- Covers the open round end of a cast bracket that carries a drone's folding spray boom, and keeps most mud and crop stems out of the casting.
- Datum: the bracket's open face, on the pivot's axis.
- The round end is 54 mm across, with a rim wall of 2.5 mm.
- Above it the casting's hollow runs on toward the arm, open in the same face. It leans 27° to one side, and the other way on the other arm. Its roof slopes: from 55 mm above the pivot's axis down to 39 mm on the side to which it leans.
- In its middle a boss, about 11 mm across, ends level with the face. It has an M6 thread, of which the first 13 mm are free.
- No working load, only knocks in transport and on landing.
- It needn't be watertight: the casting may drain.
- Spray residue, sun, strong hosing.
- Removed now and then with a hand key.
- 4,000 a year.

A shallow dish with a flat tongue does this job. The dish is 54 mm across to match the bracket, 13.2 mm high, with walls of about 2 mm. Its rim stands on the casting's wall where that is round, and a hollow post in the middle stands on the boss, so the screw clamps solid plastic and doesn't pull the dish in.

The post has a floor of 2.5 mm. An M6 x 12 screw then reaches 9.5 mm into the thread, inside the 13 mm that are free. Its head lies deep in the post, where stems can't catch it.

The dish's outer edge is rounded and its top steps in, so knocks glance off. The tongue's edge is square, but stands out only 2.2 mm. Inner and outer walls widen toward the open side and leave a plain two-part mould without slides. PA6-GF30 stands the knocks at this thickness. The tongue and its ribs let the cap go on in one position only.

The dish alone would leave the hollow above the round end open: about 13.6 cm², two fifths of the casting's opening, where mud and stems get in. So the tongue, 2.2 mm thick, runs on from the rim, covers this gap and laps the casting's edges by 2 mm. Two ribs under it, 1.5 mm thick and 3 mm high, reach into the hollow, 0.3 mm clear of its side walls; without them the cap could turn about its one screw and bare the gap again. They end short of the sloping roof. As the hollow leans, this takes a left and a right cap, 2,000 a year of each, from one mould with a cavity for each. The model is the left one; the right one is its mirror image.

The model, in CadQuery:

```python
"""Left pivot cap; the right one is its mirror image in x. y runs along the pivot's axis; the bracket's open face lies at y = -45.65, and the cap stands out from it toward -y."""

import math
import cadquery as cq

KNUCKLE_Y, BARREL_D = -20.65, 54

BARREL_Y = KNUCKLE_Y - 25
BARREL_R = BARREL_D / 2
HOLLOW = [(-24.5, 0), (24.5, 0), (24.5, 6.6, 22.5), (40.9, 38.7, 0.1), (-4.1, 55.3, 0.1), (-24.5, 15.4, 24.5)]  # the casting's opening above the pivot's axis: x, z, radius
HOLLOW_LEAN = math.radians(27)
TONGUE_T, TONGUE_LAP = 2.2, 2
RIB_T, RIB_H, RIB_PLAY = 1.5, 3, 0.3
RIBS = [(-32.35, 1, 22, 50), (21.14, -1, 14, 34)]  # x at which the side wall's line meets z = 0, the way inward, and the rib's lower and upper end
DRAFT = 2

r = BARREL_R
origin = (0, BARREL_Y, 0)

# tongue over the hollow
lapped = cq.Workplane("XY").polyline([p[:2] for p in HOLLOW]).close().offset2D(TONGUE_LAP, "intersection")
outline = cq.Sketch().face(lapped.val())
for (x, z, radius), lap in zip(HOLLOW[2:], (-TONGUE_LAP, TONGUE_LAP, TONGUE_LAP, TONGUE_LAP)):  # the first is an inside corner
    outline = outline.vertices(cq.selectors.NearestToPointSelector((x, z, 0))).fillet(radius + lap).reset()
cap = cq.Workplane("XZ", origin=origin).placeSketch(outline).extrude(TONGUE_T, taper=DRAFT)

# it ends in the dish's rim
cap = cap.cut(cq.Workplane("XZ", origin=origin).workplane(offset=-1).circle(r - 1.5).extrude(TONGUE_T + 2))

for wall, inward, low, high in RIBS:  # against turning
    near, far = (inward * gap / math.cos(HOLLOW_LEAN) for gap in (RIB_PLAY, RIB_PLAY + RIB_T))
    corners = [(z, wall + z * math.tan(HOLLOW_LEAN) + gap) for z, gap in ((low, near), (low, far), (high, far), (high, near))]
    cap = cap.union(cq.Workplane("ZX", origin=origin).polyline(corners).close().extrude(RIB_H, taper=DRAFT))

# dish, as (radius, height) with the height toward -y
profile = [(3.3, 0), (8, 0), (8.5, 11), (17, 11), (18, 9), (r - 2.7, 9), (r - 2.2, 0), (r, 0), (r - 0.6, 11.2), (19.5, 11.2), (18.3, 13.2), (6.3, 13.2), (5.8, 2.5), (3.3, 2.5)]
section = (
    cq.Sketch()
    .polygon(profile + profile[:1])
    .vertices(">Y")
    .fillet(1)
    .reset()
    .vertices(cq.selectors.NearestToPointSelector((r - 0.6, 11.2, 0)))
    .fillet(2)
    .reset()
)
dish = (
    cq.Workplane(cq.Plane(origin=origin, xDir=(1, 0, 0), normal=(0, 0, -1)))
    .placeSketch(section)
    .revolve(360, (0, 0, 0), (0, 1, 0))
)

result = cap.union(dish)
```
